Two of these hold a small camera in a quadcopter's nose, one at each side. The datum is the middle of the lower slot, on the lower plate's top face; x runs rearward and y up.

- The lower plate is 2.5 mm thick, the upper one 2 mm, with 28 mm between them. Each has a slot 6.96 x 2.05 mm, at x = 0 below and x = 9 above. Screws beside the part draw the plates together.
- The camera pivots on an M2 screw at (−5.5, 14.5). A second M2 thread lies 6.5 mm from the pivot, 60° above the rearward horizontal when the camera is level.
- Tilt is set by hand from 0 to 40° up, with a definite end each way.
- Other cameras need M2 pivots at (−1.5, 6), (9.5, 14.5) and (9.5, 20).
- No rattle: it would blur the picture.
- 6,000 a year, at low cost.

The slots call for a flat part 2 mm thick, so I rout it from phenolic laminate. Stock 2 mm sheet can be over 0.1 mm too thick, and the slots leave only 0.05 mm, so the sheet must be ordered sanded to between 1.9 and 2.0 mm. One shape serves both sides.

Play is removed in two directions. The tabs are 7 mm long in 6.96 mm slots and press in lightly. The shoulders stand 28.04 mm apart in a 28 mm gap, so the plates' screws draw down on them. Tabs 1.8 mm high stay below the outer faces of both plates, and 0.5 mm rounds start them in the slots. A round relief beside each tab lets the shoulder seat fully.

The second camera screw runs in an arc slot of 6.5 mm radius that sweeps 40°, from 60° down to 20°. The slot's ends are the tilt stops, and tightening the screw locks the angle. Slot and holes are 2.2 mm wide for M2. The front edge runs out to a rounded nose, which puts material ahead of the pivot.

CAD program (build123d, mm):

```python
"""Camera cheek. The brief's datum lies at x = -86, y = 0 here; the thickness runs along z."""

import math
from build123d import *

M2_HOLE = 2.2
COLUMN_H = 28
CAMERA_X = -91.5
CAMERA_UP = 14.5
CAMERA_TILT_MAX = 40
CHEEK_T = 2
CHEEK_FOOT, CHEEK_HEAD, CHEEK_NOSE = (-95, -77), (-94, -69), (-103.5, 13.5)
LOWER_TAB_X, UPPER_TAB_X, TAB_L, TAB_H, TAB_LEAD, TAB_RELIEF = -86, -77, 7, 1.8, 0.5, 1.8
CHEEK_H = COLUMN_H + 0.04  # over the shoulders: the front screws draw the top plate down on them
CHEEK_ARC = (6.5, 20, CAMERA_TILT_MAX)  # slot in which the camera's second screw ends the tilt and locks it: radius, start, sweep
CHEEK_HOLES = [(-87.5, 6), (-76.5, 14.5), (-76.5, 20)]  # other cameras' pivots


def polar(length, degrees):
    return Vector(length * math.cos(math.radians(degrees)), length * math.sin(math.radians(degrees)))


def outline(corners):
    """A face from corners (x, y, radius)."""
    rounds = []
    for before, (x, y, radius), after in zip([corners[-1], *corners], corners, [*corners[1:], corners[0]]):
        corner = Vector(x, y)
        a, b = (Vector(*before[:2]) - corner).normalized(), (Vector(*after[:2]) - corner).normalized()
        half = math.acos(a.dot(b)) / 2
        reach = radius / math.tan(half)
        rounds.append((corner + a * reach, corner + (a + b).normalized() * (radius / math.sin(half) - radius), corner + b * reach))
    edges = [Edge.make_three_point_arc(*r) for r, c in zip(rounds, corners) if c[2]]
    edges += [Edge.make_line(r[2], s[0]) for r, s in zip(rounds, [*rounds[1:], rounds[0]])]
    face = Face(Wire.combine(edges)[0])
    return face if face.normal_at().Z > 0 else -face


def cheek_arc():
    radius, start, sweep = CHEEK_ARC
    return Edge.make_three_point_arc(*(Vector(CAMERA_X, CAMERA_UP) + polar(radius, start + sweep * k / 2) for k in range(3)))


tabs = ((LOWER_TAB_X, 0, -1), (UPPER_TAB_X, CHEEK_H, 1))
with BuildPart() as cheek:
    extrude(outline([(CHEEK_FOOT[0], 0, 1), (CHEEK_FOOT[1], 0, 1), (CHEEK_HEAD[1], CHEEK_H, 1), (CHEEK_HEAD[0], CHEEK_H, 3), (*CHEEK_NOSE, 4)]), CHEEK_T)
    for x, y, way in tabs:
        extrude(outline([(x - TAB_L / 2, y, 0), (x + TAB_L / 2, y, 0), (x + TAB_L / 2, y + way * TAB_H, TAB_LEAD), (x - TAB_L / 2, y + way * TAB_H, TAB_LEAD)]), CHEEK_T)
    with BuildSketch():
        with Locations(*((x + side * (TAB_L + TAB_RELIEF) / 2, y) for x, y, _ in tabs for side in (-1, 1))):
            Circle(TAB_RELIEF / 2)  # lets the shoulder seat beside the tab
        SlotArc(cheek_arc(), M2_HOLE)
    extrude(amount=CHEEK_T, mode=Mode.SUBTRACT)
    with Locations((CAMERA_X, CAMERA_UP), *CHEEK_HOLES):
        Hole(M2_HOLE / 2)

result = cheek.part
```
